- Aims a colour and a thermal camera out of a robot's face, both 35° down.
- Datum: front face of an upright 3 mm plate, straight behind the centre of the robot's window. The plate can be screwed through from behind.
- The window's inner face is 30 mm ahead, with foam that needs 2 mm. The optical axes cross the plane 31.5 mm ahead at heights 0 and −26 mm.
- Each camera is 21 mm square and 13 mm deep, with a barrel 14 mm in diameter and 21 mm long. The lens ends 37 mm ahead of the plate. Two M3 threads, 6 mm deep, are in its left side, 12 mm apart across the axis and halfway along the 13 mm.
- Lit panels and the window's frame leave 60 mm of width and 78 mm of height.
- Cameras weigh 25 g each; jolts reach 3 g.
- No stray light or dust past the barrels. 60 a year.

The load is under 2 N, so shape and aim decide. Two slanted pockets in a small block would take several milling set-ups. Printing in PA12 powder makes them in one piece, and black nylon keeps stray light down.

The block is 28 mm wide, 74 mm high and 28 mm deep, so its front squeezes the foam to 2 mm. Both cameras go in from behind along their own axes. Across those axes they are only 26 × cos 35° = 21.3 mm apart. Their 21.6 mm pockets therefore run into one another, and no wall stands between them.

Each barrel passes a 14.6 mm bore. The front wall is 2 mm at its thinnest. The pocket is offset, so each camera lies against the left cheek, 3.5 mm thick, and two M3 screws through it fix the aim.

Two feet, 54 mm wide, take four M4 inserts for screws through the plate.

The part in CadQuery (millimetres):

```python
"""Camera holder. Both cameras go in from behind, and are screwed to its left cheek, at +x.
The brief's datum lies at (0, -98, 1265); forward is -y, up is +z."""

import math
import cadquery as cq

SEAM = 2
VISOR_Y = -131
EYE_Z = 1265
PANE = 3
THERMAL_DROP = 26
FRAME_FRONT = -98
CAMERA_TILT, CAMERA_W, CAMERA_L, BARREL_D, BARREL_L, LENS_Y, HOLDER_W, HOLDER_H = 35, 21, 13, 14, 21, -135, 28, 74
CLEARANCE = {3: 3.4, 4: 4.5, 5: 5.5, 6: 6.6, 8: 9}
INSERT_L = {4: 6, 5: 8}


def corners(x, y):
    return [(-x, -y), (x, -y), (x, y), (-x, y)]


def pair(x, y=0):
    return [(-x, y), (x, y)]


HOLDER_BOLTS = corners(21, 29)
CAMERA_BOLTS = pair(6, -BARREL_L - CAMERA_L / 2)

CAMERA_SLOTS, SLOPE = [(0, 0), (0, -THERMAL_DROP)], math.tan(math.radians(CAMERA_TILT))
HOLDER_FRONT = VISOR_Y + PANE + SEAM

holder = (
    cq.Workplane("XZ", origin=(0, FRAME_FRONT, EYE_Z))
    .rect(HOLDER_W, HOLDER_H)
    .extrude(FRAME_FRONT - HOLDER_FRONT)
    .pushPoints([(0, z) for _, z in HOLDER_BOLTS[1:3]])
    .rect(HOLDER_W + 26, 12)
    .extrude(10)
    .pushPoints(HOLDER_BOLTS)
    .circle(5 / 2)
    .cutBlind(INSERT_L[4] + 2)
)

# Camera pocket, barrel bore and screw holes, with the lens at the origin, looking along +z
pocket = (
    cq.Workplane("XY", origin=(-0.25, 0, -70))
    .rect(CAMERA_W + 0.5, CAMERA_W + 0.6)
    .extrude(70 - BARREL_L)
)
barrel = cq.Workplane("XY", origin=(0, 0, -BARREL_L)).circle((BARREL_D + 0.6) / 2).extrude(BARREL_L)
screws = cq.Workplane("YZ").pushPoints(CAMERA_BOLTS).circle(CLEARANCE[3] / 2).extrude(HOLDER_W)
camera = pocket.union(barrel).union(screws).rotate((0, 0, 0), (1, 0, 0), 90 + CAMERA_TILT)

for _, z in CAMERA_SLOTS:
    lens_z = EYE_Z + z - (VISOR_Y + PANE / 2 - LENS_Y) * SLOPE
    holder = holder.cut(camera.translate((0, LENS_Y, lens_z)))

result = holder
```
